Wires pass through the middle of a robot's wrist joint, and a tube must keep them off the motor shaft, which spins round it at up to 4,400 rpm in a 14.8 mm bore. The tube turns with the joint's output, up to a full turn each way, while the wires inside stay loose and twist. Distances run from the front face of the output flange. The flange is 12 mm thick with a 13 mm bore, and it alone drives the tube. An encoder ring with a 13.06 mm bore, 3 mm thick, must sit exactly at 101 mm. A 12 x 21 x 5 bearing carries the tail from 104.5 to 109.5 mm. Two supply wires, a bus pair and two thin wires go through with their crimped contacts. The yearly need is 300.

The tube carries almost no torque, so the space decides its sizes. Outside it is 14 mm, which leaves 0.4 mm to the spinning shaft. Inside it is 10 mm, to give the wires and their contacts as much room as the tail allows: under the 12 mm bearing the wall is already down to 1 mm.

I start from drawn 6061 tube, so only the two ends need turning and the long middle stays as it comes. The front is turned to 13.03 mm, a press fit in the flange, and its shoulder stops on the flange's back. A second 13.03 mm step with a shoulder at 101 mm sets the encoder ring, which is bonded on. The tail is 11.97 mm, so it slides into the bearing at assembly. The whole tube is 110.5 mm long.

Both mouths of the bore are chamfered so that they don't cut the insulation.

The model, in build123d:

```python
"""Cable tube 20. The output flange's front face lies at z = 28; the brief's distances run from there toward -z."""

from types import SimpleNamespace as Sizes
from build123d import *

HEAD = {2.5: 4.5, 3: 5.5, 4: 7, 5: 8.5, 6: 10, 8: 13, 10: 16}
BEARINGS = {6805: (25, 37, 7), 6803: (17, 26, 5), 6801: (12, 21, 5)}  # bore, outside, width
WAVE_H = 1.4
PRESS = 0.03
RING_T, RING_LIP, READER_T, READER_GAP = 3, 0.5, 1.5, 0.5
CAP_PILOT = 1.5
CAP_T = 6.5
PAD_GAP = 4


def drive_sizes(**given):
    """A drive's z runs toward its output from the underside of the reducer's flange."""
    s = Sizes(**given)
    s.tail, s.bearing, s.bearing_w = BEARINGS[s.rotor_bearing]
    s.journal, s.cap_seat, s.cap_seat_w = BEARINGS[s.tube_bearing]
    s.hub_l = 5 * (s.stack // 5 + 1)
    s.input_z = -s.depth - 8
    s.stack_top = s.input_z - 3
    s.stack_end = s.stack_top - s.stack
    s.hub_end = s.input_z - s.hub_l
    s.wall_z = s.stack_end - s.coil - 2.5
    s.washer_z = s.wall_z - s.bearing_w - WAVE_H
    s.back_z = s.wall_z - s.wall
    s.land_z = s.back_z + CAP_PILOT
    s.brake_z = s.back_z - s.brake_h
    s.reader_z = s.brake_z - 1 - RING_T - READER_GAP
    s.shaft_end = s.reader_z + READER_GAP + RING_LIP
    s.ring_z = s.reader_z - READER_T - READER_GAP
    s.cap_floor = s.ring_z - RING_T - 0.5
    s.cap_z = s.cap_floor - CAP_T
    s.board_z = s.cap_z - PAD_GAP
    s.window = (-s.depth - 3, -s.depth - 8)
    s.link_z = s.out_z + s.out_t
    s.seal_d = s.od + 2 * s.seal
    s.tube_seat = s.tube - 1
    s.pocket = HEAD[s.small] + 3
    s.clamp_w = 2 * s.out_screw + 1
    s.radial = s.kind == "Small"
    s.lead_hole = 5.5 if s.radial else 9.5
    s.skirt_z = 1 if s.radial else 1 - s.collar
    return s


SMALL = drive_sizes(name="20", size=20, od=86, flange=7, pcd=80, screw=3, body=70, depth=16, out_z=16, out_d=58, out_pcd=46, out_screw=3, bore=19, shaft=24, in_d=32, in_pcd=25.5,
                    shell=74, seat=12, motor=66, stack=12, coil=4.5, gap_d=45, hub=33, lead_r=24, brake=46, brake_pcd=39, out_t=12, out_od=72, pilot=30, web=6, seal=2,
                    rated=52, peak=113, motor_nm=0.7, rpm=4400, brake_nm=0.8, rated_amps=5.2, grams=(540, 195, 75, 175, 62, 105, 15),
                    collar=4, wall=8.5, in_screw=3, rotor_bearing=6803, tube_bearing=6801, flats=16.2, tube=14, tube_bore=10, brake_h=12, small=2.5, cap_bore=52, cap_screw=30,
                    board=67, board_pcd=61, bridges=(150, 90, 30), kind="Small")
HERE = Location()


def lathed(profile, at=HERE):
    """A body of revolution from corners (diameter, z) or (diameter, z, chamfer)."""
    spots, points = [Vector(p[0] / 2, 0, p[1]) for p in profile], []
    for k, (p, spot) in enumerate(zip(profile, spots)):
        points += [spot + (spots[j % len(spots)] - spot).normalized() * p[2] for j in (k - 1, k + 1)] if len(p) > 2 else [spot]
    return Solid.revolve(Face(Wire.make_polygon(points)), 360, Axis.Z).moved(at)


def tube_top(s):
    return s.link_z + (0 if s.radial else 4)


s = SMALL

seat, journal, end = s.tube_seat + PRESS, s.journal - 0.03, s.cap_z + 0.5
with BuildPart() as tube:
    add(lathed([(seat, tube_top(s), 0.4), (seat, s.out_z), (s.tube, s.out_z), (s.tube, s.ring_z), (seat, s.ring_z), (seat, s.ring_z - RING_T, 0.3), (journal, s.ring_z - RING_T),
                (journal, end, 0.3), (s.tube_bore, end, 0.5), (s.tube_bore, tube_top(s), 0.8)]))

result = tube.part
```
